Two nested compression springs work in a closed tube round a ram, and the slender inner one must not buckle. Design the piece that guides it. Heights are from the tube's floor.

The outer spring, 162 inside, stands on the floor itself. The inner spring is 123 inside with 16 wire and a free length of 825; its lower end sits 6 above the floor and presses down with up to 8 kN. The ram, 75.5 across, slides through the middle. Its bush stands up 15 from the floor and is 88 across. At full stroke the piston's boss comes down to 332. The springs rub as they work, nobody greases them, and steel must not score steel. Yearly number: 500.

Free length over mean diameter is 825 / 139, nearly 6, so the inner spring would bow out if left alone. A long sleeve inside it stops that. Acetal runs dry against spring wire and doesn't score it.

The sleeve is 121 mm outside, 1 mm clear of the wire all round. It is 290 mm tall, and stays 42 mm below the piston's boss at full stroke. The top 20 mm taper by 5 mm on the radius, so that coils slide over the end and don't catch.

At the foot a flange, 6 mm thick and 160 mm across, does two jobs: its edge centres the outer spring, and its top carries the inner one. The pressure there is about 8,000 / (π x 139 x 16) = 1.1 MPa, which acetal bears easily.

The 89 mm bore fits over the ram's bush, which centres the guide, and clears the ram by almost 7 mm. The piece is turned from thick tube and bored to size: the tube's own bore can be out by a millimetre or more, and the bush leaves only 1 mm of play.

CAD program (CadQuery, mm):

```python
"""Spring guide. It stands on the tube's floor, here z = 0, and rises toward -z inside the inner spring, which it keeps from buckling; its flange centres the outer spring."""

import cadquery as cq

LEAD_IN = 1
BUSH_D = 88
OUTER_SPRING, INNER_SPRING = (204, 21, 12, 845), (155, 16, 15.5, 825)  # outside, wire, active coils, free length
SPRING_STEP, SPRING_PLAY, SPRING_GUIDE_L, SPRING_GUIDE_NOSE = 6, 2, 290, (5, 20)  # a step centres each end of the outer spring, and carries the inner

OUTER_SEAT_D, INNER_SEAT_D = (outside - 2 * wire - SPRING_PLAY for outside, wire, *_ in (OUTER_SPRING, INNER_SPRING))

bore, r, (lead, nose) = (BUSH_D + 1) / 2, INNER_SEAT_D / 2, SPRING_GUIDE_NOSE
flange_r = OUTER_SEAT_D / 2

result = (
    cq.Workplane("XZ")
    .polyline([
        (bore, -SPRING_GUIDE_L),
        (r - lead, -SPRING_GUIDE_L),
        (r, nose - SPRING_GUIDE_L),
        (r, -SPRING_STEP),
        (flange_r - LEAD_IN, -SPRING_STEP),
        (flange_r, LEAD_IN - SPRING_STEP),
        (flange_r, -LEAD_IN),
        (flange_r - LEAD_IN, 0),
        (bore + LEAD_IN, 0),
        (bore, -LEAD_IN),
    ])
    .close()
    .revolve(360, (0, 0, 0), (0, 1, 0))
)
```
